Design the shaft inside the azimuth ring of a post-mounted solar drive. The ring is bolted to the post; the shaft turns in it with the housing and the tilt stage. All heights are from the post face. Two 32010 bearings, 50 mm bore, sit back to back on it with their cone back faces at 12 and 83 mm; their load centres are 67 mm apart. A retaining disc on a 1 mm shim pack bears on the shaft's lower end at 16 mm, held by four M8 screws on a 26 mm circle. The azimuth housing offers an 80 mm bore and a seat at 96 mm, in a recess 121 mm across. The tilt stage's foot comes down at 107 mm, with a 60 mm spigot 4 mm long. Six M10 screws on 100 mm pass from foot to housing. In a storm the foot brings either a 5,800 N m tipping moment or 5,800 N m of twist, and the screws' friction holds only 1,700 N m of twist. Yearly need: 1,000.

The tipping moment runs undiminished through the 50 mm shaft at the upper bearing's shoulder: 5,800,000 / 12,270 = 473 MPa. Plain C45 would yield there, so the spindle is 42CrMo4, quenched and tempered to a yield of at least 550 MPa (annealed, it would yield too), turned from a slug in one piece with its plate, then zinc plated. The cone seats are ground.

The plate is 120 mm across and 11 mm thick, filling the space between housing seat and foot, so the six M10 screws clamp it. An 80 mm pilot, pressed into the housing, centres it, and a 60 mm recess on top centres the foot.

Friction can't hold the storm's twist, so the plate has six reamed holes between the screws for pressed 12 mm dowels, three reaching down and three up. Shared evenly, each carries at most 5,800 / (3 × 0.05) = 39 kN. A 62 mm shoulder backs the upper cone, and the lower end is tapped for the disc.

The part in build123d (millimetres):

```python
"""Azimuth spindle. The neck screws clamp its plate between housing and foot; three dowels reach into each and carry the azimuth torque."""

import math
from build123d import *

FLANGE_FACES = (-45, -50)  # of the azimuth and the elevation stage
AZIMUTH_HEIGHT = -FLANGE_FACES[0]
PRESS, LIGHT_PRESS = 0.02, 0.01  # m5 under the cones that sit at a shoulder, k5 under those that the discs draw up
LEAD_IN, SEAT_FILLET = 0.5, 0.8
PITCH = {2.5: 0.45, 3: 0.5, 4: 0.7, 5: 0.8, 6: 1, 8: 1.25, 10: 1.5}
CLEARANCE = {2.5: 2.7, 3: 3.4, 4: 4.5, 5: 5.5, 6: 6.6, 8: 9, 10: 11}
DRILL_POINT = 140
MAIN_BEARING = (50, 80, 20, 20, 15.5, 22, 14)  # 32010, 88 kN static
SPINDLE_D, MAIN_CUP_D, MAIN_WIDTH = MAIN_BEARING[:3]
PAD_TOP = 62
FOOT_SPIGOT_D, FOOT_SPIGOT = 60, 4
BOLT_CIRCLE = 100
BOLTS = 6
BOLT_START = 30
REAR_CONE = 83
SHOULDER_BACK = REAR_CONE - MAIN_WIDTH
DISC_SCREW_CIRCLE = 26
DISC_TURN = 15
DISC_SUNK = 1
DISC_THICK = 14
SHIM = (40, 50, 1)  # DIN 988, a pack of 0.2 to 1.8 mm in steps of 0.025
SPINDLE_FRONT, SPINDLE_THREAD, CENTRE_HOLE = DISC_SUNK + DISC_THICK + SHIM[2], 17, 4
SPINDLE_PLATE_D, SPINDLE_PLATE, SPINDLE_PILOT, ABUTMENT_D = 120, 11, 8, 62
SPINDLE_BACK = PAD_TOP + AZIMUTH_HEIGHT
SPINDLE_SEAT = SPINDLE_BACK - SPINDLE_PLATE
DOWEL, DOWELS, DOWEL_FITS = (12, 20), 3, (11.98, 12.1)  # pressed into the azimuth spindle's plate, a slip fit in housing and foot
DOWN = (Align.CENTER, Align.CENTER, Align.MAX)


def polar(radius, angle):
    return radius * math.cos(math.radians(angle)), radius * math.sin(math.radians(angle))


def circle_of(diameter, count, start=0):
    return [polar(diameter / 2, start + 360 * k / count) for k in range(count)]


def on_face(z, points, down=False):
    return Locations(*[Location((x, y, z), (180 if down else 0, 0, 0)) for x, y in points])


def section(*corners, plane=Plane.XZ):
    """An outline through corners; a third value is a chamfer or, if negative, a radius."""
    with BuildSketch(plane) as sketch:
        with BuildLine():
            Polyline(*[corner[:2] for corner in corners], close=True)
        make_face()
        for u, v, size in (corner for corner in corners if len(corner) == 3):
            vertex = sketch.vertices().sort_by_distance((u, v, 0))[0]
            chamfer(vertex, size) if size > 0 else fillet(vertex, -size)
    return sketch.sketch


def tap_drill(d):
    return round(d - PITCH[d] + 0.01, 1)


def drill_depth(d, thread):
    return thread + 2.5 * PITCH[d]


def point_of(d):
    return d / 2 / math.tan(math.radians(DRILL_POINT / 2))


def drilled(d, depth):
    """A blind hole with the drill's point, at the current locations."""
    Cylinder(d / 2, depth, align=DOWN, mode=Mode.SUBTRACT)
    with Locations((0, 0, -depth)):
        Cone(0, d / 2, point_of(d), align=DOWN, mode=Mode.SUBTRACT)


def tapped(d, thread):
    """A blind tapped hole with its chamfer, at the current locations."""
    CounterSinkHole(d / 2, d / 2 + LEAD_IN, thread, 90)
    drilled(tap_drill(d), drill_depth(d, thread))


BOLT_HOLES = circle_of(BOLT_CIRCLE, BOLTS, BOLT_START)
SPINDLE_HOLES = circle_of(DISC_SCREW_CIRCLE, 4, DISC_TURN)
HOUSING_DOWELS, FOOT_DOWELS = circle_of(BOLT_CIRCLE, DOWELS), circle_of(BOLT_CIRCLE, DOWELS, 180)


def spindle_section(stock, *back):
    """The seats of both cones, the pilot and the plate. Stock is left on the seats for grinding."""
    front, rear, pilot = (SPINDLE_D + LIGHT_PRESS) / 2 + stock, (SPINDLE_D + PRESS) / 2 + stock, SPINDLE_SEAT - SPINDLE_PILOT
    centre = [(0, SPINDLE_FRONT + CENTRE_HOLE), (CENTRE_HOLE * math.tan(math.radians(30)), SPINDLE_FRONT)]
    return section(*centre, (front, SPINDLE_FRONT, LEAD_IN + stock), (front, SHOULDER_BACK - 2), (rear, SHOULDER_BACK), (rear, REAR_CONE, -SEAT_FILLET), (ABUTMENT_D / 2, REAR_CONE, LEAD_IN),
                   (ABUTMENT_D / 2, pilot, -2), (MAIN_CUP_D / 2, pilot, LEAD_IN), (MAIN_CUP_D / 2, SPINDLE_SEAT, -0.5), (SPINDLE_PLATE_D / 2, SPINDLE_SEAT, LEAD_IN),
                   (SPINDLE_PLATE_D / 2, SPINDLE_BACK, LEAD_IN), *back)


def azimuth_spindle_section(stock=0):
    floor = SPINDLE_BACK - FOOT_SPIGOT - LEAD_IN
    return spindle_section(stock, (FOOT_SPIGOT_D / 2, SPINDLE_BACK, LEAD_IN), (FOOT_SPIGOT_D / 2, floor), (0, floor))


with BuildPart() as spindle:
    revolve(azimuth_spindle_section(), Axis.Z)
    with on_face(SPINDLE_FRONT, SPINDLE_HOLES, down=True):
        tapped(8, SPINDLE_THREAD)
    with on_face(SPINDLE_BACK, BOLT_HOLES):
        Hole(CLEARANCE[10] / 2, SPINDLE_PLATE)
    with on_face(SPINDLE_BACK, HOUSING_DOWELS + FOOT_DOWELS):
        CounterSinkHole(DOWEL_FITS[0] / 2, DOWEL[0] / 2 + LEAD_IN, SPINDLE_PLATE, 90)

result = spindle.part
```
